Design the propeller for a small ducted underwater thruster. It should give about 22 N at 1,300 rpm from 0.3 N m, with peaks of 0.45 N m, in fresh water down to 50 m.

The duct's bore is 112 mm. The shaft is 7.96 mm in diameter and has a 3 mm cross pin, 20 mm long, which drives the propeller. Taking the pin's axis as datum, the motor's tail begins 4.5 mm ahead and the duct's struts 14.5 mm ahead. An 18 mm washer with an M6 locknut closes up from behind, and its face should end 21.5 mm behind the pin.

Thrust pushes the propeller forward onto the pin. We'll build eight a year.

Eight twisted-blade pieces a year do not pay for a mould, and milling them would take long, so I print them in PA12 powder with the axis upright.

There are three blades with a constant 95 mm pitch. They reach 108 mm across, which leaves nearly 2 mm to the duct for print scatter and shaft play. The chord is widest at mid-span, about 34 mm, and the thickness falls from 4.4 mm at the root to 2 mm at the tip.

Each blade carries about 7.8 N of thrust and drag together. Acting 25 mm out from the hub, this bends a root section of 34 mm³ to about 6 MPa, far below the nylon's strength.

The 25 mm hub has an 8.3 mm bore. A slot 3.3 mm wide and 4 mm deep in its front face drops over the cross pin, so pin and washer trap the hub between them. At peak torque the pin presses on the slot's walls with about 2 MPa. The hub's front stays 2 mm clear of the motor's tail.

The part in CadQuery (millimetres):

```python
"""Propeller. z points forward along the shaft; the cross pin's axis lies along x at z = 31.5."""

import math
import cadquery as cq

PROP_D = 109
PROP_PITCH = 95
HUB_Z = (10, 34)
PIN_Z = 31.5

middle = sum(HUB_Z) / 2
sections = [
    cq.Workplane("YZ", origin=(r, 0, middle))
    .ellipse(chord / 2, thick / 2, rotation_angle=math.degrees(math.atan(PROP_PITCH / (2 * math.pi * r))))
    .val()
    for r, chord, thick in ((9, 17, 4.4), (22, 25, 3.8), (35, 34, 3), (46, 33, 2.4), (PROP_D / 2 - 1, 16, 2))
]
blade = cq.Workplane(obj=cq.Solid.makeLoft(sections))

# the hub's tapered tail runs into its side through a radius of 8
lean = math.atan2(12.5 - 9, 6)
setback = 8 * math.tan(lean / 2)
part = (
    cq.Workplane("XZ")
    .moveTo(0, HUB_Z[0])
    .lineTo(9, HUB_Z[0])
    .lineTo(12.5 - setback * math.sin(lean), HUB_Z[0] + 6 - setback * math.cos(lean))
    .tangentArcPoint((12.5, HUB_Z[0] + 6 + setback), relative=False)
    .lineTo(12.5, HUB_Z[1])
    .lineTo(0, HUB_Z[1])
    .close()
    .revolve(360, (0, 0, 0), (0, 1, 0))
)
for angle in (0, 120, 240):
    part = part.union(blade.rotate((0, 0, 0), (0, 0, 1), angle))

part = part.faces(">Z").workplane(origin=(0, 0, HUB_Z[1])).hole(8.3)
part = part.cut(
    cq.Workplane("XY", origin=(0, 0, PIN_Z - 1.5)).box(21, 3.3, 5, centered=(True, True, False))
)  # takes the cross pin

result = part
```
